For a camera window that must stay clear in rain, 120 wiping edges are needed a year. Each is bonded under a holder with a flat foot 4 mm wide and 37 mm long, which runs 3 mm above the glass and presses with 1 N at its middle. From the swing axis the foot spans 14.4 to 49.6 mm in radius, and the lens behind the glass lies between 16.2 and 48.2 mm. It sweeps 70 degrees and back, and stands in the sun when parked.

EPDM stands sun, ozone and rain, and it is soft enough not to scratch a coated window. The blade is a plain strip, 3 by 3 mm and 37 mm long, cut from 3 mm sheet; the sheet's thickness fills the space between foot and glass.

It runs the full length of the foot, so its middle line passes the lens by 1.8 mm at the inner end and 1.4 mm at the outer. The wiping edges lie 1.5 mm to either side of that line, and still pass the lens by at least 0.9 mm. Being 3 mm wide, it leaves 0.5 mm of the foot free on each side for the adhesive.

A thin lip would flip over at each return and need more height. This square strip hardly leans: at friction 1, it bends by about 1 × 3³ / (3 × 5 × 83) = 0.02 mm, and shear adds 1.2 × 1 × 3 / (1.7 × 111) = 0.02 mm, which makes 0.04 mm. One sharp lower edge therefore wipes on the way out, and the other on the way back.

CAD program (build123d, mm):

```python
"""Wiper blade, drawn in its parked place on the camera: the glass faces +X at x = FACE_X, and the swing axis runs along X through (y, z) = WIPER_AT."""

from build123d import *

POD_X = (-106, 54)
FACE_T = 3
FACE_X = POD_X[1] + FACE_T
WIPER_AT = (104, 19)
WIPER_L = 50


def outline(points, inset=0):
    """A closed sketch through (u, v) or (u, v, corner radius)."""
    with BuildSketch() as sketch:
        with BuildLine():
            Polyline([p[:2] for p in points], close=True)
        make_face()
        for u, v, radius in (p for p in points if len(p) == 3):
            fillet(sketch.vertices().sort_by_distance((u, v, 0))[0], radius)
        if inset:
            offset(amount=-inset, kind=Kind.INTERSECTION)
    return sketch.sketch


def box(u0, u1, v0, v1, radius=0):
    return [(u, v, radius) if radius else (u, v) for u, v in ((u0, v0), (u1, v0), (u1, v1), (u0, v1))]


def centred(width, height, radius=0, at=(0, 0)):
    return box(at[0] - width / 2, at[0] + width / 2, at[1] - height / 2, at[1] + height / 2, radius)


def pad(plane, shape, start, end, mode=Mode.ADD, taper=0):
    sketch = outline(shape) if isinstance(shape, list) else shape
    extrude(plane.offset(start) * sketch, end - start, dir=plane.z_dir, taper=taper, mode=mode)


def lengthwise(shape, x0, x1, mode=Mode.ADD):
    pad(Plane.YZ, shape, x0, x1, mode)


WIPER_OFFSET = 8
BLADE_T = 3
BLADE_L = 37
BLADE_PRESS = 0.2
BLADE_X = FACE_X - BLADE_PRESS  # drawn this far into the glass; in use the sprung holder gives way, and the blade lies on the glass
BLADE_Y, BLADE_Z = WIPER_AT[0] + WIPER_OFFSET, WIPER_AT[1] - WIPER_L + 1 + BLADE_L / 2

with BuildPart() as part:
    lengthwise(centred(BLADE_T, BLADE_L, 0, (BLADE_Y, BLADE_Z)), BLADE_X, BLADE_X + BLADE_T)

result = part.part
```
